If a linear axis overruns, this part stops the slide before metal meets metal.

- Energy: 3.7 J per impact (3.2 J from 25.6 kg at 0.5 m/s, 0.5 J from the screw and its coupling at 3,000 rpm), plus what the motor adds (its rotor's energy, and 250 N of thrust over the stopping distance), with the peak force under 2 kN.
- Seat: a 20 mm bore, 2.5 deep, in the end cap, with a groove 21.4 × 1.3 at its floor. All lengths are from this floor.
- The moving part has a flat face, at least 21 mm across, and must first touch the buffer 16 mm from the floor.
- A 12 mm screw turns through the middle at up to 3,000 rpm and must never be touched.
- Beyond the seat, the surrounding bore is 25 mm.
- It must stay in its seat when the moving part backs away, and go in without tools.
- Light oil and grease are present.
- 3,000 a year.

A plain ring of TPU does the job: it takes high strain, resists oil and can be moulded with its own snap bead. It is 16 mm long, of which 13.5 stands free. Stopping 3.7 J in 5 mm gives a peak near 1.5 kN at 37% compression. A motor that drives on with the full 250 N adds 1.25 J over these 5 mm, which brings the peak to 2 kN before its rotor counts, so 5 mm is too short. The grade must let the whole impact squeeze the ring by 6.5 mm, or 48%: 2 kN then stops 6.5 J, of which the thrust takes 1.6 J and leaves 1.2 J at most for the rotor, which must be checked for the motor chosen. The grade's hardness sets this travel and must be tested.

The ring needs room to bulge. Its bore is 14 mm at the floor and opens to 14.8, so at least 1 mm is free round the screw before impact. Whether the squeezed ring stays clear of it must be tested. Outside there is 2.5 mm or more to the 25 mm bore.

The 21 mm bead is 1.1 long and springs into the groove; a 0.5 mm lead-in helps it past the 20 mm seat. The outside narrows from 20 to 19.2 mm toward the free end, which also gives the mould its draft.

The part in FreeCAD (millimetres):

```python
"""Buffer. Its bead snaps into the groove at the floor of the cap's seat."""

import FreeCAD as App
import Part
from FreeCAD import Vector

STROKE = 120
OVERTRAVEL = 10  # reserve of one lead at each end for limit switches, homing and braking, before the buffer is met
PROFILE_L = 283
SPIGOT_L = 4
PASSAGE_D = 13.5  # round the ball screw
LEAD_IN = 0.5
BALL_NUT_L = 30
CORE_L = 48
PISTON_REACH = CORE_L / 2 + BALL_NUT_L  # from the driver's middle to each striking face
BUFFER_D, BUFFER_SEAT_L, BUFFER_TAPER = 20, 2.5, 0.4
BUFFER_BEAD_D = 21
BUFFER_BEAD_L = 1.1
BUFFER_X = PROFILE_L / 2 - SPIGOT_L + BUFFER_SEAT_L  # the floor of its seat
BUFFER_L = BUFFER_X - PISTON_REACH - STROKE / 2 - OVERTRAVEL  # it stops slide, payload and turning screw from 0.5 m/s in 5 mm, at about 1.5 kN without the motor's share


def revolved(*points):
    """A solid about z from its half section (radius, z)."""
    outline = [Vector(x, 0, z) for x, z in points]
    face = Part.Face(Part.makePolygon(outline + outline[:1]))
    return face.revolve(Vector(0, 0, 0), Vector(0, 0, 1), 360)


r, bead, bore = BUFFER_D / 2, BUFFER_BEAD_D / 2, PASSAGE_D / 2 + 0.25
buffer = revolved((bore, 0), (r, 0), (bead, LEAD_IN), (bead, BUFFER_BEAD_L), (r, BUFFER_BEAD_L), (r, BUFFER_SEAT_L), (r - BUFFER_TAPER, BUFFER_L), (bore + BUFFER_TAPER, BUFFER_L))

result = buffer
Part.show(result)
```
